This block carries a customer's contact pad at the end of a clamp arm. x = 0 is the gripping face, z = 0 the underside.

- The arm ends in a steel post, 42 x 50 mm and 24 mm high, from x = 6 to 48, centred across the clamp. Its front and rear top edges have 1 mm chamfers. It has an M8 thread from above at x = 18.
- The pad weighs up to 5 kg. Two M14 bolts, 86 mm apart, pass through at z = 25. They must allow ±5 mm in height.
- The pad presses with up to 21.2 kN at its middle, z = 25, and can be set up to 5 mm higher or lower.
- A sheet hood lies 4.5 mm below the underside, so nothing may hang down.
- Weld spatter; pads are changed often.
- 600 a year, two per clamp.

The pad's push should go straight into the post, so the block drops over it with a close socket, 0.1 mm larger than the post. The 6 mm wall in front is squeezed between pad and post and hardly bends. One M8 screw in a counterbore then holds the jaw down on the post and keeps it from tilting.

The load acts 2 mm above the post's bearing edge, or 7 mm with the pad at its highest. That leaves a tilting moment of up to 21,200 × 7 mm = 148 N m. The screw takes it, 29 mm in front of the post's rear bearing edge: 148 N m / 0.029 m = 5.1 kN, against some 15 kN of preload at 25 N m. The 20 mm rear wall has 0.1 mm of play, so it meets the back of the post only if the screw comes loose.

I mill it from C45 and harden the gripping face, since pads are changed often. It measures 68 x 122 x 50 mm. The pad slots are 16 mm wide and 28 mm high, which gives an M14 bolt ±7 mm, and 8 mm of steel remains outside them, behind a shallow recess in each side. Round reliefs at the socket's corners let an end mill make room for the post's square edges.

The model, in build123d:

```python
"""Jaw. Its gripping face is x = 0, its underside z = 0."""

from build123d import *

CLEAR = {5: 5.5, 6: 6.6, 8: 9, 10: 11, 12: 13}  # ISO 273 clearance holes
lead = 0.5  # chamfer on the socket's mouth


def pair(x, y):
    return [(-x, y), (x, y)]


def four(x, y):
    return pair(x, -y) + pair(x, y)[::-1]


arm_t = 50
jaw_x, jaw_y, jaw_l, jaw_w, jaw_h = 25, 89, 68, 122, 50
slot_y, slot = 43, (28, 16)
jaw_recess, jaw_recess_r = (55, 35, 2), 2.5
jaw_screw_x, jaw_sink = 43, (15, 15)
tip_x = 31
tip_w = 42
tip_y = 113
tip_play = 0.1
socket_relief = 5


def sunk(spots, d, sink, on):
    """Counterbored clearance holes for screws of size d."""
    with Locations(on), Locations(*spots):
        CounterBoreHole(CLEAR[d] / 2, sink[0] / 2, sink[1])


socket_x, socket_depth = tip_x + tip_w / 2 - jaw_x, tip_y - jaw_y


def socket_outline():
    with BuildSketch() as outline:
        with Locations((socket_x, 0)):
            Rectangle(tip_w + tip_play, arm_t + tip_play)
            with Locations(*four((tip_w + tip_play) / 2 - socket_relief, (arm_t + tip_play) / 2)):
                Circle(socket_relief)
    return outline.sketch


with BuildPart() as jaw:
    Box(jaw_l, jaw_w, jaw_h, align=(Align.MIN, Align.CENTER, Align.MIN))
    extrude(socket_outline(), socket_depth, mode=Mode.SUBTRACT)  # takes the arm's tip
    chamfer(jaw.faces().sort_by(Axis.Z)[0].inner_wires()[0].edges(), lead)
    with BuildSketch(Plane.YZ):
        with Locations(*pair(slot_y, jaw_h / 2)):
            SlotOverall(*slot, rotation=90)
    extrude(amount=jaw_l, mode=Mode.SUBTRACT)
    for s in (-1, 1):
        with BuildSketch(Plane.XZ.offset(s * jaw_w / 2)):
            with Locations((jaw_l / 2, jaw_h / 2)):
                RectangleRounded(*jaw_recess[:2], jaw_recess_r)
        extrude(amount=-s * jaw_recess[2], mode=Mode.SUBTRACT)
    sunk([(jaw_screw_x - jaw_x, 0)], 8, jaw_sink, Plane.XY.offset(jaw_h))

result = jaw.part
```
